A floating meter rotor is guided at both ends by the part wanted here: two a meter, 4,000 a year. The rotor's weight is carried by magnets. The guide takes side thrust, up to 1 N in a knock, and limits the rotor's end play to 0.3 mm at each end. No oil is allowed.

Datum: the inner face of the frame's bearing boss, whose bore is 12 mm in diameter and 12 mm long. An M3 set screw enters this bore from the side, 6 mm from the datum at one end and 7.5 mm at the other. The rotor's acetal bushing starts 1.0 mm inward of the datum; its hole is 1.3 mm in diameter, with 5.2 mm of free depth. At the upper end, a magnet ring of 11.5 mm outside and 9 mm inside diameter is glued on and must be centred. The guide's height is adjusted at assembly, from outside the frame.

Pin, stop and body have to be concentric, so all are turned in one setting from 303 stainless steel. It is practically non-magnetic beside the suspension magnets, and runs dry in acetal.

The body is 11.94 mm in diameter, to slide in the 12 mm bore until the set screw locks it. At 14 mm long it stands 2 mm out of the frame, where it can be held while the height is set.

A shoulder 0.7 mm high leaves exactly the 0.3 mm of play to the bushing. Its 8.9 mm diameter also centres the magnet ring, so the same guide serves top and bottom.

The pin is 1.2 mm in diameter, for little friction torque, with 0.1 mm clearance in its hole. It stands 3.8 mm beyond the shoulder; 1 N at its tip gives about 22 MPa. The tip is chamfered to find the bushing.

CAD program (CadQuery, mm):

```python
"""Guide. Its shoulder stops the rotor's end play, and centres the outer suspension magnet."""

import cadquery as cq

GUIDE_D = 12
GUIDE_L = 14
PIN_D = 1.2
PIN_L = 4.5
GUIDE_FIT, GUIDE_STEP_D, GUIDE_STEP = 0.03, 8.9, 0.7

result = (
    cq.Workplane("XY")
    .circle(GUIDE_D / 2 - GUIDE_FIT)
    .extrude(-GUIDE_L)
    .faces(">Z")
    .edges()
    .chamfer(0.4)
    .faces(">Z")
    .workplane()
    .circle(GUIDE_STEP_D / 2)
    .extrude(GUIDE_STEP)
    .faces(">Z")
    .workplane()
    .circle(PIN_D / 2)
    .extrude(PIN_L - GUIDE_STEP)
    .faces(">Z")
    .edges()
    .chamfer(0.3)
)
```
